- Connects a tilting arm to the ball joint of a sideways link.
- The arm is a tube, 50 wide across the rover and 25 deep, with 2.5 walls. Its open top end is the datum; the part joins it there, mid-depth.
- Ball centre: 20 above the tube's end, midway across its 50 width and 15 from its mid-depth, toward the rover's middle. The ball is 12 wide, with a 5 spacer behind it, and an M8 x 25 screw passes through both.
- The link pulls and pushes sideways, along the tube's 50 width. Load about 240 N: half the tilt moment of 198 kg carried 0.3 m above the roll axis on a 20° cross slope, at a 415 arm.
- Outdoors, in dust.
- Yearly need: 2.

The screw settles the thickness. Of its 25 mm, the ball and spacer use 17, which leaves 8, one diameter of M8 thread. So I cut the lug by laser from 8 mm 6061, which welds to the arm, and drill and tap the hole afterwards for a clean thread. No nut is needed behind it.

It is 50 wide, to reach both side walls of the open tube. The link's 240 N at 20 above the weld then pulls and pushes 240 x 20 / 50 = 96 N at the two ends. The ball's centre also lies 4 + 5 + 6 = 15 off the plate's middle, so the link twists the plate too, with 240 x 15 / 50 = 72 N fore and aft at each end. Short welds carry both easily. In the plate itself the bending is about 8 MPa, which is little even for 6061 softened by welding.

The plate goes 15 above the hole's centre, and its two top corners are rounded to 18.

The model, in FreeCAD:

```python
"""Upright lug. The origin is the hole's centre, on the face toward the ball; X points down, and the arm's end lies at x = 20."""

import FreeCAD as App
import Part
from FreeCAD import Vector

UPRIGHT_W = 50
UPRIGHT_TOP = 845
LINK_Z = 865
LUG_T = 8

half = UPRIGHT_W / 2
reach = LINK_Z - UPRIGHT_TOP

lug = Part.makeBox(reach + 15, UPRIGHT_W, LUG_T, Vector(-15, -half, 0))
corners = [e for e in lug.Edges
           if abs(e.CenterOfMass.x + 15) < 1e-6 and abs(e.CenterOfMass.z - LUG_T / 2) < 1e-6]
lug = lug.makeFillet(18, corners)
lug = lug.cut(Part.makeCylinder(4, LUG_T + 2, Vector(0, 0, -1)))

result = lug
Part.show(result)
```
